Please design the bin that catches rejected electronic parts inside a placement machine. The head drops them in from above: anything from 0.6 x 0.3 mm chips to packages 30 mm square and 10 g. None may escape, because a loose chip ends up in a guide.

The bin stands on a fixed hexagonal pillar, 19 mm across flats, with two flats facing front and rear. Take the centre of the pillar's top as datum. A feeder plate stands 44 mm in front of it and rises 10 mm above it, conveyor motors begin 50 mm behind, and a camera light is 127 mm to the left. The head sweeps past 39 mm above. The operator empties the bin every shift, by hand and without tools, and it must go back the same way round. 200 a year.

A folded sheet bin has open corners, and a 0.3 mm chip finds them. At 200 a year a mould doesn't pay, so I mill the bin from solid 6061 and anodise it. Both sides are cut: the tray from above, the socket from below.

The tray is 80 x 60 mm outside with 2 mm walls and 6 mm inner corners, which a common cutter leaves and a finger can wipe out. It is 16 mm deep inside, and its rim stands 18 mm above the pillar, 21 mm below the head.

Under the floor the block stays solid for another 8 mm and holds a socket of 22.4 x 19.3 mm. That leaves 0.3 mm across the pillar's flats: loose enough to lift off, close enough to stop the bin turning. Turned by 60 degrees, a corner would hit the feeder plate, so it goes on only in line. Its own 140 g keep it in place.

The part in OpenSCAD (millimetres):

```openscad
// Reject bin.

$fn = 96;

eps = 0.01;

PILLAR_AF = 19;
BIN = [80, 60, 18];
BIN_WALL = 2;
BIN_SOCKET = [22.4, PILLAR_AF + 0.3, 8];


module rounded(width, height, radius) {
    offset(r = radius)
        square([width - 2 * radius, height - 2 * radius], center = true);
}


// its socket sits on the hexagon of a pillar, and lifts off by hand
module reject_bin() {
    width = BIN[0];
    depth = BIN[1];
    height = BIN[2];
    wall = BIN_WALL;
    socket = BIN_SOCKET;

    difference() {
        translate([0, 0, -socket[2]])
            linear_extrude(height = socket[2] + height)
                rounded(width, depth, 6 + wall);

        translate([0, 0, wall])
            linear_extrude(height = height - wall + eps)
                rounded(width - 2 * wall, depth - 2 * wall, 6);

        translate([0, 0, -socket[2] - eps])
            linear_extrude(height = socket[2] + eps)
                rounded(socket[0], socket[1], 5.5);
    }
}


reject_bin();
```
